At its top, a refrigerator door turns on a fixed steel pin of 10 mm diameter. The door needs a bearing for it that runs without grease.

From the pin's axis and the door's top face: the door has a 16 mm hole, 110 mm deep, through a 2 mm steel cap with foam below. The pin reaches 18.8 mm down into it. Above, the pin thickens to 14 mm, and this shoulder stands 3.2 mm over the door. Two unused 7 mm holes in the cap, 42 and 66 mm from the axis toward the handle, must be covered against water. The axis lies 18 mm behind the door's front. The door's weight rests on its lower pivot, so about 25 N act here, sideways. We need 4,500 a year.

The load is light. The bore tapers, so the straight pin bears only near the bore's narrow lower end, not over all 14 mm. If 2 mm of the length carry it, 25 N over 10 x 2 mm is 1.25 MPa. PA6 runs dry on steel at that pressure, and 4,500 a year pay for an injection mould.

A barrel 12 mm long fits the 16 mm hole. It tapers from 15.9 mm at the top to 15.7 at the tip, which gives the mould its draft and helps it to start in the hole. The bore widens from 10.3 to 10.6 mm toward the top, so the pin finds its way in and turns freely.

A 2 mm flange rests on the cap and leaves 1.2 mm under the pin's shoulder, so the two never rub. I draw the flange out into a rounded tongue 22 mm wide that ends 77 mm from the axis. It covers both spare holes, which saves two plugs, and it stops the bush from turning with the pin once it is bedded in sealant.

CAD program (FreeCAD, mm):

```python
"""Bush."""

import FreeCAD as App
import Part
from FreeCAD import Vector

BORE_D = 16
FLANGE_T = 2
BUSH_RIM = 11
PIN_D = 10
CARTRIDGE_SCREWS = (42, 66)

r, bore, length = BORE_D / 2 - 0.05, PIN_D / 2 + 0.15, 12

sleeve = Part.makeCone(r - 0.12, r, length, Vector(0, 0, -length))
pin_hole = Part.makeCone(bore, bore + 0.15, length + FLANGE_T, Vector(0, 0, -length))

end = CARTRIDGE_SCREWS[1]
outline = Part.Wire([
    Part.LineSegment(Vector(0, -BUSH_RIM, 0), Vector(end, -BUSH_RIM, 0)).toShape(),
    Part.Arc(Vector(end, -BUSH_RIM, 0), Vector(end + BUSH_RIM, 0, 0), Vector(end, BUSH_RIM, 0)).toShape(),
    Part.LineSegment(Vector(end, BUSH_RIM, 0), Vector(0, BUSH_RIM, 0)).toShape(),
    Part.Arc(Vector(0, BUSH_RIM, 0), Vector(-BUSH_RIM, 0, 0), Vector(0, -BUSH_RIM, 0)).toShape(),
])
flange = Part.Face(outline).extrude(Vector(0, 0, FLANGE_T))

result = flange.fuse(sleeve).cut(pin_hole).removeSplitter()
Part.show(result)
```
